A small gearmotor turns a robot's cabin door through an acetal gear sector of module 1, 98 teeth out of 324 to the full circle and 20° pressure angle, whose axis is 174 mm from the motor's. Counted up from the gearbox's face, a mounting plate fills 0 to 3 mm and its screw heads, on a 28 mm circle and 5.7 mm across, reach 4.7 mm; the 6 mm shaft has a flat 0.5 mm deep from 5 mm up and ends at 21 mm; the sector lies between 15 and 23 mm, and a steel carrier sweeps over at 23 mm. This part joins shaft and sector, with a peak of 0.9 Nm, and 2,000 a year are needed.

The centre distance of 174 mm and the sector's 162 mm pitch radius leave 12 mm, so the pinion has 24 teeth. I turn it from brass bar and hob the teeth. Brass cuts easily and runs well against acetal.

It has two steps, each 8 mm long. Teeth 26 mm across would foul the screw heads if they began at the foot, so the lower step is a plain 16 mm hub that passes inside the ring of heads. The hub's 5 mm wall also holds an M4 set screw, which presses on the shaft's flat.

I set the pinion from 4.5 to 20.5 mm, half a millimetre below the shaft's end. The carrier then clears it by 2.5 mm, and 5.5 mm of tooth width is in mesh. The tooth force is 0.9/0.012 = 75 N. With a form factor of 0.34 it bends the teeth with 40 MPa, little for brass.

CAD program (CadQuery, mm):

```python
"""Door pinion. Z counts up from the hub's foot, which stands 4.5 mm above the gearbox's face."""

import math
import cadquery as cq

MODULE = 1
PINION_TEETH = 24
BACKLASH = 0.3
PINION_HUB_D = 16
PINION_HUB_H = 8
PINION_FACE = 8
MOTOR_SHAFT = 6


def tooth_half(teeth, radius):
    """Half the angle that a 20 degree involute tooth takes up at that radius."""
    involute = lambda angle: math.tan(angle) - angle
    pitch_r, pressure = MODULE * teeth / 2, math.radians(20)
    return math.degrees((math.pi * MODULE - BACKLASH) / (4 * pitch_r) + involute(pressure) - involute(math.acos(min(1, pitch_r * math.cos(pressure) / radius))))


def polar(radius, angle):
    return radius * math.cos(math.radians(angle)), radius * math.sin(math.radians(angle))


pitch_r = MODULE * PINION_TEETH / 2
root, base = pitch_r - 1.25 * MODULE, pitch_r * math.cos(math.radians(20))
flank = lambda way, turn: [polar(r, turn + way * tooth_half(PINION_TEETH, r)) for r in (root, base, pitch_r, pitch_r + MODULE)]

pitch_angle = 360 / PINION_TEETH
teeth = cq.Workplane("XY", origin=(0, 0, PINION_HUB_H)).moveTo(*flank(-1, 0)[0])
for i in range(PINION_TEETH):
    turn = i * pitch_angle
    rise, fall = flank(-1, turn), flank(1, turn)
    teeth = (
        teeth.lineTo(*rise[1])
        .threePointArc(rise[2], rise[3])
        .lineTo(*fall[3])
        .threePointArc(fall[2], fall[1])
        .lineTo(*fall[0])
        .threePointArc(polar(root, turn + pitch_angle / 2), flank(-1, turn + pitch_angle)[0])
    )
teeth = teeth.close().extrude(PINION_FACE)

# M4 set screw on the shaft's flat
set_screw = cq.Workplane("YZ", origin=(0, 0, PINION_HUB_H / 2)).circle(4 / 2).extrude(PINION_HUB_D)

pinion = (
    cq.Workplane("XY")
    .circle(PINION_HUB_D / 2)
    .extrude(PINION_HUB_H)
    .union(teeth)
    .cut(cq.Workplane("XY").circle(MOTOR_SHAFT / 2).extrude(PINION_HUB_H + PINION_FACE))
    .cut(set_screw)
)

result = pinion
```
